This is the insulating body of a two-pole 50 A, 48 V DC connector that mates with a like half turned over, overlapping 14.7 mm. The other half has a tray 32 mm wide and 6.1 mm thick on one side of the middle plane, and a key 5.8 mm wide that stops 2.4 mm short of that plane. Poles are 19 mm apart. Depths count from the mating face: each copper contact has a blade 6.8 x 2.2 mm, which lies on the tray's side of the middle plane with a 0.8 mm nose across it, and a barrel of 7.8 mm, centred on that plane, from 23.2 to 38 mm, and goes in from behind with its lead. Above each, a 0.7 mm steel leaf has a root 12.4 mm wide from 25.5 to 44 mm, with 0.3 mm barbs on both edges and its underside 4.1 mm above the pole's axis. From the root a tongue 8.8 mm wide slopes down to the blade, where its tip stands behind a 0.8 mm hook at 5.5 mm and keeps the contact from being pulled out. The body, 48 mm long, slides into a sleeve 37.4 x 16.2 mm at its narrowest and is held by two 3.5 mm cross pins at 21 and 40 mm under 200 N. Unplugging may draw an arc. Yearly need: 20,000.

Arcing and two live poles call for a flame-retardant insulator, so the body is moulded in PC V0. The mould parts at the middle plane, and cores enter from both ends.

The front is half tray, half hood, so a like half fits only when turned over. The tray's slot takes the other half's key with play. The mouth ends at 14.7 mm, where the halves bottom out.

Each pole has its own tunnel, which widens to the rear so that its core draws out. A 3 mm barrier at 20 to 23 mm deep lets the blade through but stops the barrel's shoulder, so the contact cannot be pushed forward. The leaf's root presses into a groove above the barrel.

The cross pins pass between the tunnels through 3.7 mm holes, clear of both poles. The solid middle is cored to even out the walls. Grip ribs bring the width to 36.5 mm, which the sleeve's open sides clear.

The model, in build123d:

```python
"""Connector housing."""

from build123d import *

WIDTH = 60.3
WALL = 2
DRAFT = 1
PLAY = 0.2
PLUG_W, GRIP_H, PLUG_L, PLUG_H, OVERLAP, POLE_PITCH = 35.5, 0.5, 48, 16, 14.7, 19
TRAY_W, TRAY_H, TRAY_END, KEY_W, KEY_Y, PLUG_PLAY = 32, 6.1, 1.5, 5.8, 2.4, 0.4
SLOT_Y = KEY_Y - PLUG_PLAY
CHANNEL_W, CHANNEL_H, TUNNEL_W, BARRIER, BARRIER_T = 9.2, 4.5, 11.4, 23, 3
RETAINER_D = 3.5
RETAINER_AT = (21, 40)
HOOD_L, GRIP_AT, GRIP_PITCH, GRIPS = 18, 34, 6.5, 4
BARREL_D = 7.8
LEAF_T = 0.7
LEAF_BEND = 24.5
LEAF_END = 44
ROOT_W = 12.4
ROOT_L = 18.5
LEAF_Y = BARREL_D / 2 + PLAY
UP, DOWN = (Align.CENTER, Align.MIN), (Align.CENTER, Align.MAX)


def plug_mouth():
    """The room between hood and tray, which takes the other half's tray, cored on up to the barriers."""
    with BuildPart() as mouth:
        with BuildSketch():
            with Locations((0, PLAY)):
                Rectangle(TRAY_W + 2 * PLUG_PLAY, TRAY_H + PLUG_PLAY + PLAY, align=DOWN)
            with Locations((0, -KEY_Y)):
                Rectangle(KEY_W, PLUG_H, align=DOWN, mode=Mode.SUBTRACT)
        extrude(amount=-OVERLAP, taper=DRAFT / 2)
        with BuildSketch(Plane((0, PLAY, -OVERLAP))), GridLocations(POLE_PITCH, 0, 2, 1):
            Rectangle(CHANNEL_W, TRAY_H, align=DOWN)
        extrude(amount=OVERLAP + BARRIER_T - BARRIER, taper=DRAFT / 2)
    return mouth.part


def plug_tunnels():
    """Each pole's channel, barrel room, spring groove and cable entry"""
    with BuildPart() as tunnels:
        with BuildSketch(Plane((POLE_PITCH / 2, PLAY / 2, -TRAY_END))):
            Rectangle(CHANNEL_W, CHANNEL_H, align=UP)
        extrude(amount=TRAY_END - PLUG_L, taper=-DRAFT / 2)
        with BuildSketch(Plane((POLE_PITCH / 2, 0, -BARRIER))):
            Circle(BARREL_D / 2 + PLAY)
        extrude(amount=BARRIER - PLUG_L, taper=-DRAFT / 2)
        with BuildSketch(Plane((POLE_PITCH / 2, LEAF_Y, ROOT_L - LEAF_END)).rotated((DRAFT / 2, 0, 0))):
            Rectangle(ROOT_W, LEAF_T, align=UP)
        extrude(amount=LEAF_BEND - PLUG_L, taper=-DRAFT / 2)
        with BuildSketch(Plane((POLE_PITCH / 2, 0, -LEAF_END))):
            Circle(TUNNEL_W / 2)
            Rectangle(TUNNEL_W, TUNNEL_W / 2, align=UP)
        extrude(amount=LEAF_END - PLUG_L, taper=-DRAFT / 2)
        mirror(about=Plane.YZ)
    return tunnels.part


with BuildPart() as housing:
    # Body and hood, drafted from the middle plane
    for length, keel in ((HOOD_L, 1), (PLUG_L, 4)):
        with BuildSketch() as body:
            Trapezoid(PLUG_W, PLUG_H / 2, 90 - DRAFT, align=UP)
            mirror(about=Plane.XZ)
            fillet(body.vertices().group_by(Axis.Y)[-1], 1)
            fillet(body.vertices().group_by(Axis.Y)[0], keel)
        extrude(amount=length, dir=(0, 0, -1))
    with BuildSketch(Plane.XZ.offset(PLAY)):
        Rectangle(WIDTH, 2 * OVERLAP)
    extrude(amount=-PLUG_H, taper=-DRAFT, mode=Mode.SUBTRACT)
    # Tray with the slot for the other half's key
    with BuildSketch() as tray:
        Trapezoid(TRAY_W, TRAY_H, 90 - DRAFT, align=UP)
        with Locations((0, SLOT_Y)):
            Trapezoid(KEY_W + 2 * PLUG_PLAY + PLAY, TRAY_H, 90 + DRAFT, align=UP, mode=Mode.SUBTRACT)
        fillet(tray.vertices().group_by(Axis.Y)[-1], 0.7)
    extrude(amount=-HOOD_L)
    add(plug_mouth(), mode=Mode.SUBTRACT)
    # Lead-ins, and the notches that let the other half's contacts in
    face = housing.edges().group_by(Axis.Z)[-1]
    chamfer(face.sort_by_distance((0, -KEY_Y, 0))[0], 1.4)
    chamfer(housing.edges().group_by(Axis.Z)[-1].filter_by_position(Axis.Y, -0.5, 0.5), 0.8)
    with BuildSketch(), GridLocations(POLE_PITCH, 0, 2, 1):
        Rectangle(CHANNEL_W, SLOT_Y, align=UP)
    extrude(amount=-WALL, mode=Mode.SUBTRACT)
    add(plug_tunnels(), mode=Mode.SUBTRACT)
    fillet(housing.edges().group_by(Axis.Z)[-1], 0.3)
    # Grip ribs, coring between the poles and fixing holes
    with BuildSketch(Plane.XZ), Locations((0, -GRIP_AT)), GridLocations(PLUG_W, GRIP_PITCH, 2, GRIPS):
        RectangleRounded(2 * GRIP_H, 1.8, 0.3)
    extrude(amount=5.5, both=True, taper=DRAFT)
    with BuildSketch(Plane.XZ.offset(WALL / 2)):
        with Locations((0, -sum(RETAINER_AT) / 2)):
            RectangleRounded(3.6, 11.5, 1)
        with Locations((0, -PLUG_L)):
            RectangleRounded(3.6, 8.5, 1)
    coring = extrude(amount=PLUG_H / 2, taper=-DRAFT, mode=Mode.SUBTRACT)
    mirror(coring, Plane.XZ, mode=Mode.SUBTRACT)
    with BuildSketch(Plane.XZ.offset(KEY_Y + WALL)), Locations((0, 0.5 - HOOD_L)):
        RectangleRounded(2.4, 12, 1, align=UP)
    extrude(amount=PLUG_H / 2, taper=-DRAFT, mode=Mode.SUBTRACT)
    with BuildSketch(Plane.XZ), Locations(*[(0, -depth) for depth in RETAINER_AT]):
        Circle((RETAINER_D + PLAY) / 2)
    extrude(amount=PLUG_H / 2, both=True, taper=-DRAFT / 2, mode=Mode.SUBTRACT)

result = housing.part
```
